- Keeps chips and coolant out of the side of a gripper's housing.
- Housing side: flat, 81 mm long and 61 mm high between its chamfers. In it are a 38 × 26 mm opening, centred 30 mm from the rear edge, and a guide channel open over the last 12 mm at the front.
- M3 threads in the housing: 4.5 mm from the rear edge, 25 mm above and below the middle.
- A stretched rubber collar grips the housing from 46 mm forward and goes over this part. Inside it there is 1.5 mm of room on each side, but its rear lip, 3 mm long, must close over this part's edges.
- Removed at service to reach the levers and the guide.
- No load but splashes and stray chips; 800 a year, two per gripper.

A flat plate is enough, since the face it closes is flat. It covers the full 81 × 61 mm, so one piece shuts both the opening and the channel's end.

The rubber collar's lip already presses on the plate, 46 to 49 mm from the rear edge. In front of the lip the plate lies free inside the collar, where it can lift by no more than 1.5 − 0.6 = 0.9 mm. Only the rear edge needs screws, two M3 through 3.4 mm holes, and nothing has to be fastened under the rubber.

The collar's lip closes best over a thin edge, so the plate is 0.6 mm thick. Stainless 304 does not rust under coolant. Laser cutting needs no tool of its own. Tumbling then takes off the burr, which would otherwise cut the rubber, and the corners have a 1 mm radius for the same reason. There are no bends, so the same plate fits either side.

The part in CadQuery (millimetres):

```python
"""Side cover, in the flat. x = 0 is the rear edge, with the front toward -x; y = 0 is the middle of the height. HEAD is the housing."""

import cadquery as cq

HEAD_H = 72
HEAD_CHAMFER = 5.5
HEAD_L = 81
SHEET, SHEET_R = 0.6, 1
SHEET_H = HEAD_H - 2 * HEAD_CHAMFER
SHEET_HOLE = 3.4
SHEET_SCREW_Y = -4.5
SHEET_SCREW_Z = 25

result = (
    cq.Workplane("XY")
    .box(HEAD_L, SHEET_H, SHEET, centered=(False, True, False))
    .translate((-HEAD_L, 0, 0))
    .edges("|Z")
    .fillet(SHEET_R)
    .cut(
        cq.Workplane("XY")
        .pushPoints([(SHEET_SCREW_Y, s * SHEET_SCREW_Z) for s in (-1, 1)])
        .circle(SHEET_HOLE / 2)
        .extrude(SHEET)
    )
)
```
